The output of a robot's knee reducer, 200 a year, turns a crank with up to 360 N m and carries four planets at 27 mm radius; depths run back from the front of its output bearing (70 mm bore, 10 mm wide). The planets are 26 mm over their teeth, lie 10.5 to 21.5 mm deep and run on 10 x 22 mm hardened pins, whose far ends sit in a plate 22 to 25 mm deep; between them turns a sun 32 mm across, with a hollow front of 21 mm bore, which needs an axial stop on the centre line at 22 mm. The crank fits a 70 mm spigot standing 2.5 mm proud, with eight M6 screws on a 46 mm circle and a 6 mm dowel 29 mm off centre, and a 5 mm cable tube passes through the middle in grease.

Each planet pushes its pin with 360 / 0.027 / 4 = 3.3 kN, so the pins need support at both ends. The carrier is a thick flange with four posts behind it, turned and milled from one piece of 7075. The hard running surface is left to the pressed steel pins.

The posts stand between the planets, on a 73.5 mm diameter, and form the bearing's shoulder. Planet pockets 29 mm wide leave about 1.5 mm round the teeth. Each post takes one M3 screw and one 4 mm dowel for the plate.

The eight M6 threads pass through the 12.5 mm flange in pairs between the planet pins, with about 2.5 mm of metal left beside each pin. A 10 mm stub in the middle reaches into the hollow sun and stops it axially. Its bore takes the bonded cable tube.

The model, in FreeCAD:

```python
"""Knee carrier. The output flange, with four posts for the plate and a stub that the second sun's bush bears on. The posts are the bearing's shoulder.
The output faces +z; the front of the output bearing lies at z = -0.5, so a depth of 22 mm is z = -22.5."""

import math
import FreeCAD as App
import Part
from FreeCAD import Vector

GAP = 0.5
BOND = 0.05
LEAD_IN = 0.5
BEARING_PRESS = 0.02
PIN_PRESS = 0.02

# output flange
spigot, race = 70, 10
output_m, output_circle, output_count = 6, 46, 8
dowel = (6, 12, 29)
face = 2

# second stage
planets, start, orbit = 4, 45, 27
width, cheek, room, sink = 11, 3, 29, 0.1
pin = (10, 22)

boss, pocket = 73.5, 36
plate_screw = (3, 10, 50)
plate_screw_pitch = 0.5
plate_pin, plate_pin_circle = (4, 10), 64
SECOND_SUN_FLANGE = 10  # it floats on the cable tube, between the output carrier and the first sun
CABLE_TUBE = 5

# levels, from the output face down
flange = -GAP - race
floor = flange + sink  # the planets' pockets break through the bearing's shoulder
post = flange - GAP - width - GAP
plate = post - cheek
pilot = spigot + BEARING_PRESS
centre = CABLE_TUBE + BOND


def polar(radius, angle):
    return Vector(radius * math.cos(math.radians(angle)), radius * math.sin(math.radians(angle)), 0)


def bolt_circle(diameter, count, start=0):
    """Places on a circle, half a step off the x axis."""
    return [polar(diameter / 2, start + (k + 0.5) * 360 / count) for k in range(count)]


def cylinder(diameter, z0, z1, place=Vector(0, 0, 0)):
    return Part.makeCylinder(diameter / 2, z1 - z0, place + Vector(0, 0, z0))


def holes(places, diameter, z0, z1):
    return [cylinder(diameter, z0, z1, place) for place in places]


def planet_angles():
    return [start + k * 360 / planets for k in range(planets)]


def planet_places():
    return [polar(orbit, angle) for angle in planet_angles()]


def post_places(circle):
    """A place on each of the knee carrier's posts, midway between two planets."""
    return bolt_circle(circle, planets, start)


def circles_at(shape, diameter, z):
    return [e for e in shape.Edges if isinstance(e.Curve, Part.Circle)
            and abs(e.Curve.Radius - diameter / 2) < 1e-4 and abs(e.CenterOfMass.z - z) < 1e-4]


def planet_pocket():
    """A slot from the planet's place on the x axis out through the rim."""
    r, end = room / 2, orbit + boss / 2
    arc = Part.Arc(Vector(orbit, r, post), Vector(orbit - r, 0, post), Vector(orbit, -r, post)).toShape()
    sides = Part.makePolygon([Vector(orbit, -r, post), Vector(end, -r, post), Vector(end, r, post), Vector(orbit, r, post)])
    return Part.Face(Part.Wire([arc] + sides.Edges)).extrude(Vector(0, 0, floor - post))


part = cylinder(pilot, flange, face).fuse(cylinder(boss, post, flange))
part = part.cut(cylinder(centre, post - 1, face + 1)).removeSplitter()
part = part.makeChamfer(LEAD_IN, circles_at(part, pilot, face))
part = part.makeChamfer(0.3, circles_at(part, centre, post))

part = part.cut(cylinder(pocket, post, floor).cut(cylinder(SECOND_SUN_FLANGE, post, floor)))
for angle in planet_angles():
    part = part.cut(planet_pocket().rotated(Vector(0, 0, 0), Vector(0, 0, 1), angle))
part = part.removeSplitter()

tools = holes(planet_places(), pin[0] - PIN_PRESS, flange, plate + pin[1])
tools += holes(post_places(plate_pin_circle), plate_pin[0] - PIN_PRESS, plate, plate + plate_pin[1])

# blind, with room for the tap's lead and the chips
m, length, circle = plate_screw
lead = 1.5 * plate_screw_pitch + 0.25
thread = plate + length + lead
tools += holes(post_places(circle), m, post, thread)
tools += holes(post_places(circle), m - plate_screw_pitch, thread, thread + lead)

tools += holes(bolt_circle(output_circle, output_count), output_m, flange, face)
tools += holes([Vector(-dowel[2], 0, 0)], dowel[0] - PIN_PRESS, face - dowel[1] / 2, face)
for tool in tools:
    part = part.cut(tool)

result = part.removeSplitter()
Part.show(result)
```
